At 660 mm from the centre line, a drone's thin plastic wing skins must be held apart between the main spar's rear face, 149 mm behind the root's leading edge, and the rear spar's front face at 190 mm. The clear height between the skins falls from about 9.4 mm at the front to 6.4 mm at the back, with the upper skin curved and the lower one almost flat. Two stringers 1.5 mm thick cross at 161 and 179.5 mm, already lying on the lower skin and cut away in their upper half; the rib is bonded in from above, carries only what the skins pass on in a 4 g gust, and 200 are needed a year.

This rib keeps a shape more than it carries a load, so low mass comes first. I cut it by laser from 1.5 mm cedar with the grain running fore and aft, the way it bends between the spars. No tool is needed.

The outline follows the skins less a bond line, and comes out about 41 mm long, 9.1 mm high in front and 6.1 behind.

The stringers lie in place first, so both slots open downward and the rib drops over them. They are 2.2 mm wide for the 1.5 mm strips, because the stringers cross at a slight angle and glue needs room. Each slot reaches a little past half height. Some 3.1 mm of wood remains over the front one and 2.5 mm over the rear one, enough to handle the rib until the skins hold it.

The part in FreeCAD (millimetres):

```python
"""Outer rear rib, drawn lying flat.

x runs aft from the root's leading edge, y up from the inside of the lower skin's flat part, z along the span from the rib's middle plane.
"""

import math
import FreeCAD as App
import Part
from FreeCAD import Vector

SKIN = 0.4
GLUE = 0.1  # bond line
RIM = 0.18  # bond line between the rims of two skins, and on the free side of a shell
PLATE = 2
STRIP = 1.5


class WING:
    """A lifting surface: two raked edges that curve in to the tip, and a section with one flat rear face."""

    span = 900
    chord = 202
    sweep = 0.1  # slope of the leading edge
    nose_round = 92  # how far it curves back by the tip
    rake = 0.085  # slope of the trailing edge
    tail_round = 87  # how far it curves forward by the tip
    crown = 0.16  # height of the cambered side
    bulge = 0.12  # depth of the other side, under the nose
    extra = 0.1  # how much thicker the cambered skin is, inward


AFT_LOAD, FLAT_FROM, TIP_ANGLE = 0.25, 0.5, 88  # section: fullness aft, share of the chord at which the flat face begins
AILERON_HINGE_X = 194
HINGE_GAP = 0.4
SPAR_X = 73
SPAR_SWEEP = 6.3
SPAR_W = 6
STRINGERS = {
    "Front nose stringer": ((27, 3), (99, 600)), "Rear nose stringer": ((62, 123), (137, 750)),
    "Duct stringer": ((104, 45), (125.6, 320)), "Root stringer": ((125, 20), (134.6, 142)), "Bay stringer": ((140, 211), (149.6, 333)),
    "Flap stringer": ((146.5, 20), (182.7, 480)), "Aileron stringer": ((141, 403), (166, 720)), "Tip stringer": ((162, 403), (191, 830)),
}
RIB_Y = {"Inner": 300, "Middle": 470, "Outer": 660}  # each has a nose rib and a rear rib, halved over the stringers
LAP_SLOT = 2.2
REAR_SPAR_X = -HINGE_GAP - SKIN - 1.3 - STRIP / 2


def tan(degrees):
    return math.tan(math.radians(degrees))


def cos(degrees):
    return math.cos(math.radians(degrees))


def steps(start, end, count):
    return [start + (end - start) * k / count for k in range(count + 1)]


def curve(points):
    spline = Part.BSplineCurve()
    spline.interpolate(Points=points, Parameters=[float(k) for k in range(len(points))])
    return spline.toShape()


def planform(y):
    """x of the leading and the trailing edge."""
    turn = 1 - math.sqrt(1 - (y / WING.span * cos(90 - TIP_ANGLE)) ** 2)
    return WING.sweep * y + WING.nose_round * turn, WING.chord + WING.rake * y - WING.tail_round * turn


def skin_z(x, y, cambered):
    """Height of a skin's inside."""
    (front, back), (tip_front, tip_back) = planform(y), planform(WING.span)
    chord = back - front - SKIN
    size = chord - 0.75 * (tip_back - tip_front) * (y / WING.span) ** 8
    u = min((x - front - SKIN) / chord, 1)
    v = math.sqrt(u)
    if cambered:
        return RIM + size * WING.crown * v * (1 - u) * (1 + AFT_LOAD * u)
    left = max(1 - u / FLAT_FROM, 0)
    return -size * WING.bulge * v * left**2


def bond_z(x, y, cambered):
    """How far a rib or spar reaches toward a skin."""
    if cambered:
        return skin_z(x, y, True) - WING.extra - RIM
    return skin_z(x, y, False) + GLUE


def rib_outline(y, front, back, width):
    """The room between the skins from x = front to back, less the bond line."""
    xs = [v * v for v in steps(math.sqrt(front), math.sqrt(back), 14)]
    ys = (y - width / 2, y + width / 2)
    top = [Vector(x, min(bond_z(x, v, True) for v in ys), 0) for x in xs]
    under = [Vector(x, max(bond_z(x, v, False) for v in ys), 0) for x in xs]
    return Part.Face(Part.Wire([
        curve(under),
        Part.makeLine(under[-1], top[-1]),
        curve(top[::-1]),
        Part.makeLine(top[0], under[0]),
    ]))


def stringer_x(line, y):
    (x0, y0), (x1, y1) = line
    return x0 + (x1 - x0) * (y - y0) / (y1 - y0)


def lap_z(x, y):
    """The height at which a rib and a stringer are halved."""
    return (bond_z(x, y, True) + bond_z(x, y, False)) / 2


def lap_slot(x, z):
    """A slot with a round top end, open to the lower skin."""
    r = LAP_SLOT / 2
    left, right = Vector(x - r, z, -STRIP), Vector(x + r, z, -STRIP)
    low_left, low_right = Vector(x - r, z - 20, -STRIP), Vector(x + r, z - 20, -STRIP)
    profile = Part.Wire([
        Part.makeLine(low_left, low_right),
        Part.makeLine(low_right, right),
        Part.Arc(right, Vector(x, z + r, -STRIP), left).toShape(),
        Part.makeLine(left, low_left),
    ])
    return Part.Face(profile).extrude(Vector(0, 0, 2 * STRIP))


y = RIB_Y["Outer"]

# from the back of the main spar to the rear spar, with a bond line at each
front = SPAR_X + (y + PLATE / 2) * tan(SPAR_SWEEP) + SPAR_W / 2 + GLUE
back = AILERON_HINGE_X + REAR_SPAR_X - STRIP / 2 - RIM

outline = rib_outline(y, front, back, STRIP)
upper = outline.extrude(Vector(0, 0, STRIP / 2))
lower = outline.extrude(Vector(0, 0, -STRIP / 2))
plate = upper.fuse(lower).removeSplitter()

# a slot for each stringer that passes
crossings = [stringer_x(line, y) for line in STRINGERS.values() if line[0][1] < y < line[1][1]]
slots = [lap_slot(x, lap_z(x, y)) for x in crossings if front < x < back]

result = plate.cut(slots)
Part.show(result)
```
